- Holds a dome camera's round cup above a robot's lid and leads its wires into the hull. No water may get past it.
- Datum: the lid's top face and the post's axis.
- Lid and doubler: 6 mm thick together, with a 16.8 mm hole that has a flat 7.1 mm ahead of the axis.
- Seal on the lid: a bonded washer, 16.7 × 24 × 1.5 mm.
- Cup: underside at 15 mm; bore of 19.2 mm up to 21 mm; then a 19.1 mm hole with a flat 8.3 mm ahead, up to the cup's floor at 24 mm. A disc spring of 16.3 mm bore presses on that floor.
- Four 2 mm leads; their plugs need a 9 mm hole. A slit rubber insert, 11 mm across and 8 mm long, goes round the leads into the bore's lower end and seals it; it needs a 10 mm bore.
- The cup must always face the same way.
- Load: a 100 N knock, 150 mm above the lid.
- 30 a year.

The post is round, stepped and hollow, so it is turned from 6061 bar, with an M16 × 1.5 thread at each end for a nut. The bore is 10 mm, which passes the plugs and squeezes the rubber insert by 1 mm, so no water follows the leads into the hull.

A 23 mm shoulder stands between lid and cup. Below it a 16.5 mm neck centres the bonded washer. Above it a 19 mm peg carries a 16 × 2 O-ring; in the cup's bore that has 1.6 mm of room, a squeeze of a fifth.

Two milled flats, 7 and 8.2 mm from the axis, key the post in the lid and the cup on the post. They also hold it while the nuts are tightened. The peg ends at 23.5 mm, 0.5 mm below the cup's floor, so the spring presses on the cup and not on the post.

The weakest section is the thread relief at the lid, 13.6 mm over a 10 mm bore. The knock puts 15.4 N m on it, or 88 MPa.

CAD program (CadQuery, mm):

```python
"""Camera post."""

import cadquery as cq

LEAD_IN = 0.5
POST_D = 23
POST_H = 15
POST_BORE = 10
POST_THREAD = 16
POST_RELIEF = (13.6, 2.5)
POST_BELOW, POST_ABOVE = -17, 35  # ends of its threads
POST_SEAL = (24, 16.7, 1.5)
NECK_D = 16.5
NECK_END = -3
NECK_FLAT = 7
PEG_D, PEG_FLAT, PEG_FLAT_L, PEG_TOP = 19, 8.2, 3, 23.5  # its peg clocks the cup, and ends below the cup's floor, clear of the disc spring
POST_O_RING = (16, 2)
POST_GROOVE_Z = 18
POST_GROOVE_W = 2.7
CUP_FLOOR = 24
THREAD_CHAMFER = 1
RIM_CHAMFER = 0.25


def block(w, l, z0, z1, at=(0, 0)):
    """A box w along x and l along y, from z0 to z1."""
    return cq.Workplane("XY").box(w, l, abs(z1 - z0)).translate((*at, (z0 + z1) / 2))


POST_FLATS = ((NECK_FLAT, POST_BELOW, 0.5), (PEG_FLAT, CUP_FLOOR - PEG_FLAT_L - 0.5, PEG_TOP))  # distance from the axis, and both ends

# half section: radius, z
profile = [
    (POST_BORE / 2, POST_BELOW + LEAD_IN),
    (POST_BORE / 2 + LEAD_IN, POST_BELOW),
    (POST_THREAD / 2 - THREAD_CHAMFER, POST_BELOW),
    (POST_THREAD / 2, POST_BELOW + THREAD_CHAMFER),
    (POST_THREAD / 2, NECK_END - POST_RELIEF[1]),
    (POST_RELIEF[0] / 2, NECK_END - POST_RELIEF[1]),
    (POST_RELIEF[0] / 2, NECK_END),
    (NECK_D / 2 - RIM_CHAMFER, NECK_END),
    (NECK_D / 2, NECK_END + RIM_CHAMFER),
    (NECK_D / 2, POST_SEAL[2]),
    (POST_D / 2, POST_SEAL[2]),
    (POST_D / 2, POST_H),
    (PEG_D / 2, POST_H),
    (PEG_D / 2, POST_GROOVE_Z - POST_GROOVE_W / 2),
    (POST_O_RING[0] / 2, POST_GROOVE_Z - POST_GROOVE_W / 2),
    (POST_O_RING[0] / 2, POST_GROOVE_Z + POST_GROOVE_W / 2),
    (PEG_D / 2, POST_GROOVE_Z + POST_GROOVE_W / 2),
    (PEG_D / 2, PEG_TOP - RIM_CHAMFER),
    (PEG_D / 2 - RIM_CHAMFER, PEG_TOP),
    (POST_RELIEF[0] / 2, PEG_TOP),
    (POST_RELIEF[0] / 2, PEG_TOP + POST_RELIEF[1]),
    (POST_THREAD / 2, PEG_TOP + POST_RELIEF[1]),
    (POST_THREAD / 2, POST_ABOVE - THREAD_CHAMFER),
    (POST_THREAD / 2 - THREAD_CHAMFER, POST_ABOVE),
    (POST_BORE / 2 + LEAD_IN, POST_ABOVE),
    (POST_BORE / 2, POST_ABOVE - LEAD_IN),
]

post = cq.Workplane("XZ").polyline(profile).close().revolve(360, (0, 0, 0), (0, 1, 0))
for flat, z0, z1 in POST_FLATS:
    post = post.cut(block(POST_D, 4, z0, z1, (0, flat + 2)))

result = post
```
